- Rounded end for a thin steel tube that guides the torch cable inside a welding robot's forearm.
- Datum: the tube's sawn front end, on its own axis.
- Tube: Ø23 outside, Ø22 inside.
- Cable: Ø20. It slides through when changed, rolls in work, and bends away on leaving, to a radius of 65 mm at worst.
- The forearm's tunnel turns round the tube, nowhere nearer than 40 mm to its axis.
- For service the forearm is drawn off forwards over the tube. A ring in it, bore Ø34.2, passes with its centre 3.8 mm off the tube's axis, so the nose must come off first, by hand.
- 400 a year.

A sawn tube end would cut the cable's jacket, so the nose has to cover that edge and offer a round one.

It slips 12 mm over the tube with 0.15 mm of room all round for adhesive. The throat is 21.5 mm, narrower than the tube's 22 mm bore, so the steel edge is hidden and the 20 mm cable still has 0.75 mm a side. Ahead of the tube's end, 8 mm of nose open into a bell mouth, Ø25.5 at the lip.

Outside it is Ø29, which leaves a wall of 2.85 mm round the tube. With the offset it reaches 14.5 + 3.8 = 18.3 mm from the ring's centre, and the ring has only 17.1. I therefore fix it with silicone, which lets it twist off as long as there is little of it. Over the whole 12 mm, at about 1 MPa in shear, it would hold 2π × 11.5² × 12 × 1 = 10 N m, and fingers on a smooth Ø29 manage only 2 to 3. So it goes on the tube as a band 2 mm wide, 10 to 12 mm from the end, which the nose reaches last. That lets go at 1.7 N m, and still takes some 140 N along the tube.

PA12 is smooth enough for the cable, and at 400 a year printing needs no mould.

CAD program (build123d, mm):

```python
"""Guide nose. The tube's front end lies at x = -425, its axis at y = -3.8 and z = 0; the bell mouth looks to -x."""

from build123d import *

LEAD_IN = 0.5
ACROSS = {"X": Plane.YZ, "Y": Plane.XZ, "Z": Plane.XY}


def corners(u0, u1, v0, v1):
    return [(u0, v0), (u1, v0), (u1, v1), (u0, v1)]


def point(axis, at, uv=(0, 0)):
    u, v = uv[:2]
    return {"X": Vector(at, u, v), "Y": Vector(u, at, v), "Z": Vector(u, v, at)}[axis[-1]]


def spun(profile, way="+Z", centre=(0, 0)):
    """A round body from (radius, place along the axis); a third number rounds that corner."""
    with BuildPart() as form:
        with BuildSketch(Plane(point(way, 0, centre), ACROSS[way[-1]].x_dir, ACROSS[way[-1]].x_dir.cross(point(way, 1)))) as section:
            Polygon(*[p[:2] for p in profile], align=None)
            for p in profile:
                if len(p) > 2:
                    fillet(section.vertices().sort_by_distance((p[0], p[1], 0))[0], p[2])
        revolve(axis=Axis(point(way, 0, centre), point(way, 1)))
    return form.part


def cut(*tools):
    add(list(tools), mode=Mode.SUBTRACT)


def chamfered(section, size=LEAD_IN):
    """A turned piece's section, given anticlockwise as (radius, z), with its square outer corners broken."""
    out = []
    for before, (r, z, *rounded), after in zip(section[-1:] + section, section, section[1:] + section[:1]):
        a, b = Vector(before[0] - r, before[1] - z), Vector(after[0] - r, after[1] - z)
        c = min(size, 0.4 * a.length, 0.4 * b.length)
        if r > 0 and not rounded and abs(a.dot(b)) < 1e-9 and a.cross(b).Z < 0:
            out += [(r + way.X * c, z + way.Y * c) for way in (a.normalized(), b.normalized())]
        else:
            out.append((r, z, *rounded))
    return out


GUIDE_D = 23
GUIDE_X = (-425, -84)
GUIDE_AT = (-3.8, 0)
GUIDE_THROAT, GUIDE_LAP, GUIDE_FLARE, PRINT_PLAY = 21.5, 12, 8, 0.3  # the nose's throat, how far it goes over the tube, how far it stands ahead of the tube's end, and its play on the tube's diameter


def guide_mouth(end, way):
    """The room in a printed end of the torch guide: the tube's seat, and a bell mouth that looks along x by "way"."""
    seat, throat, lap, lip = (GUIDE_D + PRINT_PLAY) / 2, GUIDE_THROAT / 2, end - way * GUIDE_LAP, end + way * GUIDE_FLARE
    return spun([(0, lap), (seat + LEAD_IN, lap), (seat, lap + way * LEAD_IN), (seat, end), (throat + 0.4, end), (throat, end + way), (throat, end + way * GUIDE_FLARE / 2, 8), (throat + 2, lip), (0, lip)], "X", GUIDE_AT)


with BuildPart() as nose:
    add(spun(chamfered(corners(0, GUIDE_D / 2 + 3, GUIDE_X[0] - GUIDE_FLARE, GUIDE_X[0] + GUIDE_LAP)), "X", GUIDE_AT))
    cut(guide_mouth(GUIDE_X[0], -1))

result = nose.part
```
